On top of a robot's mast, a round housing shelters four cameras and carries the moving head. Heights are from its lower edge; angles are from straight ahead.

- Below: the mast's 154.5 mm spigot enters 30 mm and carries the housing on its end. Four M4 countersunk screws hold it at height 22 mm, every 90 degrees from ahead.
- Above: a flat plate at 132 mm, with four M4 screws on a 155 mm circle, every 90 degrees from 22.5.
- Eight window inserts, 37.9 mm in diameter, are centred at 54 mm, every 45 degrees from ahead.
- The cameras drop in from above and sweep a 145 mm circle.
- A stop button at 102 mm faces straight back. It needs a 22.3 mm hole and a flat 28 mm seat.
- Someone may push the head with 244 N, 332 mm up.
- Rain. 150 units a year.

Everything here is round about one axis, so I turn it from 6061 aluminium tube, then mill the button's seat and drill the ports in an indexing jig.

The bore is 146 mm, which lets the cameras pass with half a millimetre all round. The outside is 164 mm. That leaves a 9 mm wall, and the M4 threads in its top edge keep 2.5 mm of metal on each side. The lower 30 mm is bored to 154.8 mm, a sliding fit on the spigot, and the step rests on the mast's end.

A button cannot seal on a curve. A 29 mm seat cut 1.5 mm deep is flat all over, as the curve falls away by only 1.3 mm across it.

The ports take most of the wall at their height. The push gives 244 × 0.278 = 68 Nm there, and the remaining lands see only about 1 MPa. White powder coat finishes the outside only. Ports, button hole, threads and the whole bore are masked first: even a thin coat of 0.06 mm would narrow each port by 0.12 mm, and the inserts have only 0.1 mm to spare.

CAD program (build123d, mm):

```python
"""Ring housing."""

import math
from collections import namedtuple
from build123d import *

X = Vector(1, 0, 0)
Z = Vector(0, 0, 1)
FAR = 1000
PITCH = {1.6: 0.35, 2: 0.4, 3: 0.5, 4: 0.7, 5: 0.8, 6: 1, 8: 1.25, 10: 1.5, 12: 1.75}
CLEAR = {1.6: 1.8, 2: 2.4, 3: 3.4, 4: 4.5, 5: 5.5, 6: 6.6, 8: 9, 10: 11, 12: 12.5}
SINK = {3: 6.72, 4: 8.96, 5: 11.2}  # ISO 10642 heads
PANEL_HOLE = 22.3  # IEC 60947-5-1 hole for 22 mm buttons
RING_D, RING_BORE, RING_Z, RING_SOCKET = 164, 146, (858, 990), 30
MAST_SPIGOT = 154.5
MAST_STOP_Z = 960
PORTS = 8
PORT_D = 38
PORT_Z = 912
Bore = namedtuple("Bore", "at along d depth tap sink")


def plain(spots, along, d, depth, sink=0):
    """Drilled holes that start at the spots."""
    return [Bore(Vector(at), Vector(along), d, depth, 0, sink) for at in spots]


def tapped(spots, along, d, depth):
    """Metric coarse threads of that depth, drilled three pitches deeper."""
    return [Bore(Vector(at), Vector(along), d, depth + 3 * PITCH[d], depth, 0) for at in spots]


def polar(radius, angle, z=0):
    return Vector(radius * math.cos(math.radians(angle)), radius * math.sin(math.radians(angle)), z)


def bolt_circle(d, count, z, start=0):
    return [polar(d / 2, start + 360 * k / count, z) for k in range(count)]


def radial(kind, d, count, z, start, *sizes):
    """Holes of one kind that point at the z axis."""
    return [hole for at in bolt_circle(d, count, z, start) for hole in kind([at], Vector(-at.X, -at.Y).normalized(), *sizes)]


def facing(at, way, x_dir=None):
    """A place whose z axis points that way."""
    return Plane(origin=at, x_dir=x_dir, z_dir=way).location


def drill(holes):
    """Cuts the holes in the part being built; a thread is plain, at its major diameter."""
    tools = []
    for h in holes:
        core = (h.d - PITCH[h.d] if h.tap else h.d) / 2
        mouth = [(h.d / 2, -1), (h.d / 2, h.tap), (core, h.tap)] if h.tap else [(h.sink / 2, -1), (h.sink / 2, 0), (core, h.sink / 2 - core)] if h.sink else [(core, -1)]
        outline = Wire.make_polygon([(r, 0, z) for r, z in [(0, -1), *mouth, (core, h.depth), (0, h.depth + 0.6 * core)]])
        tools.append(facing(h.at, h.along) * Solid.revolve(Face(outline), 360, Axis.Z))
    add(tools, mode=Mode.SUBTRACT)


def outline(points, plane=Plane.XY):
    """A sketch through the points; a third number rounds that corner."""
    corners = [p[:2] for p in points]
    clockwise = sum(a[0] * b[1] - a[1] * b[0] for a, b in zip(corners, corners[1:] + corners[:1])) < 0
    with BuildSketch(plane) as sketch:
        Polygon(*(corners[::-1] if clockwise else corners), align=None)
        for x, y, radius in (p for p in points if len(p) == 3):
            fillet(sketch.vertices().sort_by_distance((x, y, 0))[0], radius)
    return sketch.sketch


def discs(d, spots=((0, 0),), plane=Plane.XY):
    with BuildSketch(plane) as sketch:
        with Locations(*[tuple(s)[:2] for s in spots]):
            Circle(d / 2)
    return sketch.sketch


def spin(profile, mode=Mode.ADD):
    """Revolves (radius, z) points about the z axis."""
    revolve(outline(profile, Plane.XZ), Axis.Z, mode=mode)


def stepped(outside, inside=(), edge=0.5):
    """The profile of a turned piece from its (diameter, from, to) steps; every outer corner has a lead-in chamfer."""
    bore = [(d / 2, z) for d, *span in inside for z in span] or [(0, outside[0][1]), (0, outside[-1][2])]
    ring = [Vector(d / 2, z) for d, *span in outside for z in span] + [Vector(p) for p in bore[::-1]]
    profile = []
    for before, p, after in zip(ring[-1:] + ring, ring, ring[1:] + ring[:1]):
        if edge and p.X and (p - before).cross(after - p).Z > 0 and min((p - before).length, (after - p).length) > 2 * edge:
            profile += [p + (q - p).normalized() * edge for q in (before, after)]
        else:
            profile.append(p)
    return [(p.X, p.Y) for p in profile]


def far_behind(sketch):
    return Pos(sketch.faces()[0].normal_at() * -FAR) * sketch


def cut(sketch, depth=None):
    """Takes the sketch out of the part being built, to a depth or right through."""
    extrude(sketch if depth else far_behind(sketch), depth or 2 * FAR, mode=Mode.SUBTRACT)


RING_H = RING_Z[1] - RING_Z[0]
RING_SCREW_Z, RING_PCD = 880, (RING_D + RING_BORE) / 2
RING_PROFILE = stepped([(RING_D, 0, RING_H)], [(MAST_SPIGOT + 0.3, 0, RING_SOCKET), (RING_BORE, RING_SOCKET, RING_H)])
RING_SIDE_HOLES = radial(plain, RING_D, 4, RING_SCREW_Z - RING_Z[0], 0, CLEAR[4], 6, SINK[4])
RING_TOP_HOLES = tapped(bolt_circle(RING_PCD, 4, RING_H, 22.5), -Z, 4, 12)
RING_PORTS = radial(plain, RING_D, PORTS, PORT_Z - RING_Z[0], 0, PORT_D, 14)
STOP_SEAT_D, STOP_SEAT_R = 29, RING_D / 2 - 1.5
RING_STOP_HOLE = plain([(-STOP_SEAT_R, 0, MAST_STOP_Z - RING_Z[0])], X, PANEL_HOLE, 10)

with BuildPart() as housing:
    spin(RING_PROFILE)
    cut(discs(STOP_SEAT_D, [(0, MAST_STOP_Z - RING_Z[0])], Plane.YZ.offset(-STOP_SEAT_R)), -5)
    drill(RING_SIDE_HOLES + RING_TOP_HOLES + RING_PORTS + RING_STOP_HOLE)

result = housing.part
```
